- Closes the back of a rack server and lets out about 36 l/s of air. Vents must keep fingers and radio noise in check.
- Datum (mm): x from centre, y back from rack face, z up from underside.
- Side walls: inner faces x ±216, 3 mm rivets (y, z) 689,53; 708,68. Floor top z 1: rivets x 0, ±100, y 684. On it also stand board standoffs at x ±118, y 684, and the supply cages' feet, x ±122.5 to ±137.5, back to y 687.
- Sockets end at y 693, standing on z 8.4: 16 × 13.5 at x −90, −68, 60; 14.5 × 15.5 at x 30.
- Supplies 73.5 wide, top z 43.5, slide in at x ±174.5.
- Card openings at y 716, 12 high: x −100 to 5 and 102 to 207; z 56.2 and 76.5. Their 0.8 mm closing plates lie inside, with M3 screws along x at x 2 and 204, y 722.5.
- Card cages: M3 at x −123 and 79, z 54 and 78, spaced 0.9 off the wall for the plates' ends.
- Lid underside z 85.8.
- 100,000 yearly.

Sockets end at y 693 and cards at y 716, so the wall is one stepped sheet: a lower face, a shelf at z 45.5 and an upper face. It is stamped from 1 mm galvanised steel. A foot and two side flanges take the rivets.

The supply openings run out to the sheet's edge at x ±213.7. On their inner side they clear the supply by 0.3 mm. Socket windows have the same clearance.

If they also stopped 0.3 mm outside the supply, a strip only 2.15 mm wide would be left there, hanging free for 40 mm. About 2 N at its tip would bend it for good, and it could then catch the supply. The gap from supply to side wall is 4.75 mm, still too narrow for a finger.

Air leaves through 188 square vents of 5 mm at 6.5 mm pitch. That is 47 cm², so even the whole 36 l/s would pass at 7.7 m/s. Webs of 1.5 mm keep the sheet whole, and 5 mm stops a finger.

Beside each card opening a tab stands 11 mm out of the wall. It holds a clinched nut, so the closing plate's screw is reached from behind. Where the card cages screw on, round seats are pressed 0.9 mm inward. They make the gap for the plates' ends without loose spacers.

The model, in FreeCAD:

```python
"""Rear wall."""

import math

import FreeCAD as App
import Part
from FreeCAD import Vector

T = 1
BEND_R = 1
COIN = 0.2
HEIGHT = 86.8
TUB_X = 217
SHELL_X = TUB_X - T
CEILING = HEIGHT - T
REAR_Y = 693
OVERHANG_Y = 716
SHELF_Z = 45.5
RIVET_HOLE = 3.1
CLINCH_HOLE = 4.2
BOARD_Z = 6
BOARD_T = 2.4
BOARD_TOP = BOARD_Z + BOARD_T
BLANK_T = 0.8
PSU_X = 174.5
PSU_W = 73.5
PSU_FOOT_X = 128.5
RISER_X = (-110, 92)
SLOT_Z, SLOT_X, RISER_TAB = (56.2, 56.2 + 20.32), (10, 112), (-13, (54, 78))  # PCIe slot pitch
TOE_GAP = BLANK_T + 0.1
SLOT_SCREW_Y = OVERHANG_Y + 6.5
RJ45_X, REAR_USB_X = (-90, -68, 60), 30
REAR_RIVETS = [(689, 53), (708, 68)]
REAR_FOOT_RIVETS = [(x, REAR_Y - 9) for x in (-100, 0, 100)]
SIDES = (-1, 1)
OUTER_R = BEND_R + T


def about(half, centre=0):
    return centre - half, centre + half


def block(x, y, z):
    """A box between limits."""
    low = Vector(min(x), min(y), min(z))
    return Part.makeBox(abs(x[1] - x[0]), abs(y[1] - y[0]), abs(z[1] - z[0]), low)


def prism(corners, direction):
    """An extruded outline of square corners, each given as a point and its radius."""
    points = [point for point, r in corners]
    starts, middles, ends = [], [], []
    for i, (point, r) in enumerate(corners):
        back = (points[i - 1] - point).normalize()
        ahead = (points[(i + 1) % len(points)] - point).normalize()
        starts.append(point + back * r)
        middles.append(point + (back + ahead) * (r * (1 - math.sqrt(0.5))))
        ends.append(point + ahead * r)
    edges = []
    for i, (point, r) in enumerate(corners):
        edges.append(Part.LineSegment(ends[i - 1], starts[i]).toShape())
        if r > 0:
            edges.append(Part.Arc(starts[i], middles[i], ends[i]).toShape())
    return Part.Face(Part.Wire(edges)).extrude(direction)


def windows(y, points, length, width, r=0.5):
    """Punches with rounded corners, through the sheet whose outer face is at y."""
    return [
        prism(
            [
                (Vector(x + i * length / 2, y, z + j * width / 2), r)
                for i, j in ((-1, -1), (1, -1), (1, 1), (-1, 1))
            ],
            Vector(0, -T, 0),
        )
        for x, z in points
    ]


def grid(columns, rows, pitch, centre, y):
    """Punches for a field of square vents."""
    return [
        block(
            about(2.5, centre[0] + (i - (columns - 1) / 2) * pitch),
            (y - T, y),
            about(2.5, centre[1] + (j - (rows - 1) / 2) * pitch),
        )
        for i in range(columns)
        for j in range(rows)
    ]


shelf, upper, edge = SHELF_Z - T, OVERHANG_Y - T, SHELL_X - T - BEND_R - 0.3
top = CEILING - 0.2
tabs, slots = (48, 73), [(x, z) for x in RISER_X for z in SLOT_Z]

# foot, wall, shelf and overhanging wall
profile = [
    (REAR_Y - 16, T, 0),
    (REAR_Y, T, OUTER_R),
    (REAR_Y, shelf, BEND_R),
    (OVERHANG_Y, shelf, OUTER_R),
    (OVERHANG_Y, top, 0),
    (upper, top, 0),
    (upper, SHELF_Z, BEND_R),
    (REAR_Y - T, SHELF_Z, OUTER_R),
    (REAR_Y - T, 2 * T, BEND_R),
    (REAR_Y - 16, 2 * T, 0),
]
wall = prism([(Vector(-edge, y, z), r) for y, z, r in profile], Vector(2 * edge, 0, 0))

# tabs along the side walls
profile = [
    (SHELL_X, 682, 0),
    (SHELL_X, OVERHANG_Y, OUTER_R),
    (-SHELL_X, OVERHANG_Y, OUTER_R),
    (-SHELL_X, 682, 0),
    (-SHELL_X + T, 682, 0),
    (-SHELL_X + T, upper, BEND_R),
    (SHELL_X - T, upper, BEND_R),
    (SHELL_X - T, 682, 0),
]
side_tabs = prism([(Vector(x, y, tabs[0]), r) for x, y, r in profile], Vector(0, 0, tabs[1] - tabs[0]))
wall = wall.fuse(side_tabs)

for side in SIDES:  # supply openings run out past the sheet's edge, as a strip left there would bend
    wall = wall.cut(block((side * (PSU_X - PSU_W / 2 - 0.3), side * SHELL_X), (REAR_Y - 16, REAR_Y + 3), (0, SHELF_Z)))
    wall = wall.cut(block((side * (PSU_FOOT_X - 16), side * edge), (REAR_Y - 16, REAR_Y), (0, 4)))

for x, z in slots:  # card opening, with a tab for the closing plate's screw
    end = x + SLOT_X[1]
    wall = wall.cut(block((x + SLOT_X[0], end + 3), (upper, OVERHANG_Y), about(6, z)))
    profile = [
        (end + 4, OVERHANG_Y, 0),
        (end + T, OVERHANG_Y, BEND_R),
        (end + T, OVERHANG_Y + 11, 0),
        (end, OVERHANG_Y + 11, 0),
        (end, upper, OUTER_R),
        (end + 4, upper, 0),
    ]
    screw_tab = prism([(Vector(px, py, z - 4.5), r) for px, py, r in profile], Vector(0, 0, 9))
    wall = wall.fuse(screw_tab)

wall = wall.cut(windows(REAR_Y, [(x, BOARD_TOP + 6.75) for x in RJ45_X], 16.6, 14.1))
wall = wall.cut(windows(REAR_Y, [(REAR_USB_X, BOARD_TOP + 7.75)], 15.1, 16.1))
wall = wall.removeSplitter().Solids[0]

# coin the cut edges of the sheet on both faces, but not the lines where a bend begins
bend_lines = [
    e
    for face in wall.Faces
    if isinstance(face.Surface, Part.Cylinder)
    for e in face.Edges
    if isinstance(e.Curve, Part.Line)
]
cut_edges = [
    e for e in wall.Edges if e.Length > 2.5 * T and not any(e.isSame(line) for line in bend_lines)
]
wall = wall.makeChamfer(COIN, cut_edges)

wall = wall.cut(grid(9, 5, 6.5, (-172, 66), OVERHANG_Y)).cut(grid(7, 5, 6.5, (40, 66), OVERHANG_Y))
wall = wall.cut(grid(39, 2, 6.5, (0, 34), REAR_Y)).cut(grid(10, 3, 6.5, (-20, 14.5), REAR_Y))

for x, z in slots:
    wall = wall.cut(
        Part.makeCylinder(CLINCH_HOLE / 2, T, Vector(x + SLOT_X[1], SLOT_SCREW_Y, z), Vector(1, 0, 0))
    )

seats = [(x + RISER_TAB[0], z) for x in RISER_X for z in RISER_TAB[1]]  # hold the card cages off the wall, for the closing plates' ends
for x, z in seats:
    emboss = Part.makeCone(7 / 2 + TOE_GAP, 7 / 2, TOE_GAP, Vector(x, upper, z), Vector(0, -1, 0))
    wall = wall.fuse(emboss).cut(emboss.translated(Vector(0, T, 0)))
    wall = wall.cut(
        Part.makeCylinder(3.4 / 2, T, Vector(x, upper - TOE_GAP + T, z), Vector(0, -1, 0))
    )

for y, z in REAR_RIVETS:
    wall = wall.cut(
        Part.makeCylinder(RIVET_HOLE / 2, 2 * SHELL_X, Vector(-SHELL_X, y, z), Vector(1, 0, 0))
    )
for x, y in REAR_FOOT_RIVETS:
    wall = wall.cut(Part.makeCylinder(RIVET_HOLE / 2, T, Vector(x, y, T)))

result = wall.removeSplitter()
Part.show(result)
```
